- Drives the output gear of a steering servo. Ratios: 32:9 in, 8:21 out.
- Datum: underside of its wheel, on the axis of a fixed 1.2 mm steel pin.
- Input, on one side: module 0.3, 9 teeth, shift 0.45, 20°, tip diameter 3.54, centre 6.225 away, from −0.3 to 2.4.
- Output wheel, opposite: module 0.45, 21 teeth, shift −0.3, 25°, tip diameter 10.08, centre 6.525 away, from 2.5 to 6.4. A 2 mm shaft hangs below its centre; round the shaft stands a fixed bearing 5.5 mm across, open for 105° toward this gear.
- Another wheel turns below, top at −0.3. The gear beneath on the same pin ends at −0.05; the roof is at 6.5.
- Side walls 10.5 mm apart.
- Stall: 96 N mm; 20 N in, 48 N out. Slow, greased, humid air.
- Quantity: 100,000 yearly.

The output mesh carries 48 N. On 3.9 mm of face at module 0.45, with a form factor of about 0.4, that is 68 MPa. The input mesh's 20 N, on 2.2 mm of face at module 0.3 and with the same factor, make 76 MPa in the wheel's teeth. PA6-GF30 bears about 100 when moist; unfilled nylon would fail.

The 32-tooth wheel is at the bottom, 10.08 mm across and 2.2 mm thick. It passes under the output wheel and clears the 2 mm shaft by almost 0.5 mm, and the ends of the open bearing round it by 0.3 mm. The eight-tooth pinion above is 4.2 mm long, so it covers the output wheel's whole face.

With so few teeth the pinion needs its 0.3 shift and 25° flanks to avoid undercut and keep thick roots, which are fully rounded.

A ring 0.6 mm deep in the underside takes the pin gates, so their stubs stay off the wheel that turns 0.3 mm below. It also thins the web to 1.6 mm. One bore with 0.03 mm of play runs through the full 6.4 mm and keeps the gear upright under its two offset forces.

The model, in FreeCAD:

```python
"""Third gear."""

import math
import FreeCAD as App
import Part
from FreeCAD import Vector

inner_r = 0.3
stages = [(0.2, 9, 50, 0.45, -0.55, 20), (0.25, 10, 39, 0.4, 0, 20), (0.3, 9, 32, 0.45, -0.2, 20), (0.45, 8, 21, 0.3, -0.3, 25)]
backlash = [(0.06, 0.12), (0, 0.12), (0.07, 0.03), (0.03, 0.07)]  # in modules, off the teeth of pinion and wheel; the nylon swells into it
root_room, pinion_topping, root_round = 0.25, 0.05, 0.5  # in modules
motor_root_room = 0.4  # in modules: the motor's pinion has deep fine-pitch roots, since the first wheel's tips swell into them
centres = [m * ((pinion + wheel) / 2 + pinion_shift + wheel_shift) for m, pinion, wheel, pinion_shift, wheel_shift, _ in stages]
wheel_z = [15.95, 18.3, 19.9, 22.4]  # underside of each wheel
wheel_t = [0.9, 1.3, 2.2, 3.9]  # face widths
middle_pin_d = 1.2
socket_mouth = 0.1
bore_play = 0.03
middle_bore = middle_pin_d + bore_play
web_recess = (3.4, 7.0, 0.6)  # under the third gear: inner and outer diameter, depth
output_top_z = wheel_z[3] + wheel_t[3]


def polar(radius, angle):
    return Vector(radius * math.cos(angle), radius * math.sin(angle), 0)


def spline(points):
    curve = Part.BSplineCurve()
    curve.interpolate(points)
    return curve.toShape()


def tip_radius(stage, pinion=False):
    m, z_pinion, z_wheel, pinion_shift, wheel_shift, _ = stages[stage]
    return m * (z_pinion / 2 + 1 + pinion_shift - pinion_topping if pinion else z_wheel / 2 + 1 + wheel_shift)


def teeth(stage, z, facing, pinion=False):
    """Involute teeth of one stage, with fully rounded roots. A pinion turns a tooth, a wheel a gap, to its mate at the angle facing."""
    m, z_pinion, z_wheel, pinion_shift, wheel_shift, pressure_angle = stages[stage]
    count, shift = (z_pinion, pinion_shift) if pinion else (z_wheel, wheel_shift)
    thinning = backlash[stage][0 if pinion else 1]
    alpha, pitch = math.radians(pressure_angle), 2 * math.pi / count
    base_r, tip_r = m * count / 2 * math.cos(alpha), tip_radius(stage, pinion)
    root_r = centres[stage] - tip_radius(stage, not pinion) - m * (motor_root_room if pinion and stage == 0 else root_room)
    at_base = (math.pi / 2 + 2 * shift * math.tan(alpha) - thinning) / count + math.tan(alpha) - alpha
    first, last = (math.sqrt(max((r / base_r) ** 2 - 1, 0)) for r in (root_r + m * root_round, tip_r))
    rolls = [first + (last - first) * math.sqrt(k / 4) for k in range(5)]
    flank = [(base_r * math.hypot(1, t), at_base - t + math.atan(t)) for t in rolls]
    edges = []
    for k in range(count):
        a = math.radians(facing) + (k if pinion else k + 0.5) * pitch
        rising = [polar(r, a - half) for r, half in flank]
        falling = [polar(r, a + half) for r, half in reversed(flank)]
        edges += [
            spline(rising),
            Part.Arc(rising[-1], polar(tip_r, a), falling[0]).toShape(),
            spline(falling),
            Part.Arc(falling[-1], polar(root_r, a + pitch / 2), polar(flank[0][0], a + pitch - flank[0][1])).toShape(),
        ]
    return Part.Face(Part.Wire(edges)).translated(Vector(0, 0, z))


def rims(part, diameter, *heights):
    """The round edges of that diameter at those heights."""
    rounds = [e for e in part.Edges if isinstance(e.Curve, Part.Circle)]
    return [e for e in rounds if abs(2 * e.Curve.Radius - diameter) < 0.012 and any(abs(e.Curve.Center.z - z) < 1e-3 for z in heights)]


height = output_top_z - wheel_z[2]
wheel = teeth(2, 0, 180).extrude(Vector(0, 0, wheel_t[2]))
pinion = teeth(3, wheel_t[2], 0, pinion=True).extrude(Vector(0, 0, height - wheel_t[2]))
gear = wheel.fuse(pinion).removeSplitter()

inner_d, outer_d, depth = web_recess
recess = Part.makeCylinder(outer_d / 2, depth).cut(Part.makeCylinder(inner_d / 2, depth))
gear = gear.cut(recess)
gear = gear.makeFillet(inner_r, [e for d in (inner_d, outer_d) for e in rims(gear, d, depth)])

gear = gear.cut(Part.makeCylinder(middle_bore / 2, height))
gear = gear.makeChamfer(socket_mouth, rims(gear, middle_bore, 0))

result = gear
Part.show(result)
```
